Background: a round plastic cover protects the electronics at the back of a motor that is hosed down (IP65). The joint between the cover and a flat aluminium face needs a seal.

- The cover's rim is 36 mm in outer radius and 34 mm inside. Its inner wall is drawn in round each of four screws, at 5.6 mm from the screw's centre.
- The screws lie on radius 31, at 45 degrees and every 90 degrees on. Their threads in the aluminium are blind.
- A foot 5.4 mm across surrounds each screw and stands on the aluminium. The feet hold the joint open by 1.2 mm.
- Neighbouring screw heads begin at radius 37.7.
- The joint reaches about 105 C.
- 20,000 are needed a year.

The feet fix the gap at 1.2 mm, so thickness alone sets the squeeze. At 1.5 mm the rubber is pressed by a fifth, enough to follow a moulded rim without bowing it between the screws. NBR suits water and grease; its life at 105 C is to be tested. The part is flat and is die-cut from sheet.

The outside follows the cover at radius 36, clear of the screw heads. The inside is at 32.8, so the band is 3.2 mm wide and covers the whole 2 mm wall with some to spare for misplacement.

At each screw the band turns inward round a 6 mm hole, which clears the foot by 0.3 mm. It keeps 2.6 mm of rubber on the inner side, so water that creeps down a screw is still outside the seal.

The model, in CadQuery:

```python
"""Cover gasket."""

import math
import cadquery as cq


def polar(radius, degrees):
    return radius * math.cos(math.radians(degrees)), radius * math.sin(math.radians(degrees))


GASKET_T = 1.5
COVER_FOOT_D = 5.4
COVER_R = 36
COVER_WALL = 2
COVER_SCALLOP = 3.6
COVER_SCREWS = [polar(31, 45 + 90 * k) for k in range(4)]
GASKET_WEB = 3


def scalloped(radius, scallop, corner=0.8):
    """The cover's round outline, drawn in at its four screws."""
    slots = (
        cq.Workplane("XY")
        .polarArray(math.hypot(*COVER_SCREWS[0]) + 5, 45, 360, 4)
        .slot2D(10 + 2 * scallop, 2 * scallop)
        .extrude(GASKET_T)
    )

    def at_corner(edge):
        c = edge.Center()
        return math.hypot(c.x, c.y) > radius - 0.01 and min(abs(c.x), abs(c.y)) > 1

    return (
        cq.Workplane("XY")
        .circle(radius)
        .extrude(GASKET_T)
        .cut(slots)
        .edges("|Z")
        .filter(at_corner)
        .fillet(corner)
    )


result = (
    cq.Workplane("XY")
    .circle(COVER_R)
    .extrude(GASKET_T)
    .cut(scalloped(COVER_R - GASKET_WEB - 0.2, COVER_SCALLOP + COVER_WALL))
    .cut(
        cq.Workplane("XY")
        .pushPoints(COVER_SCREWS)
        .circle(COVER_FOOT_D / 2 + 0.3)
        .extrude(GASKET_T)
    )
)
```
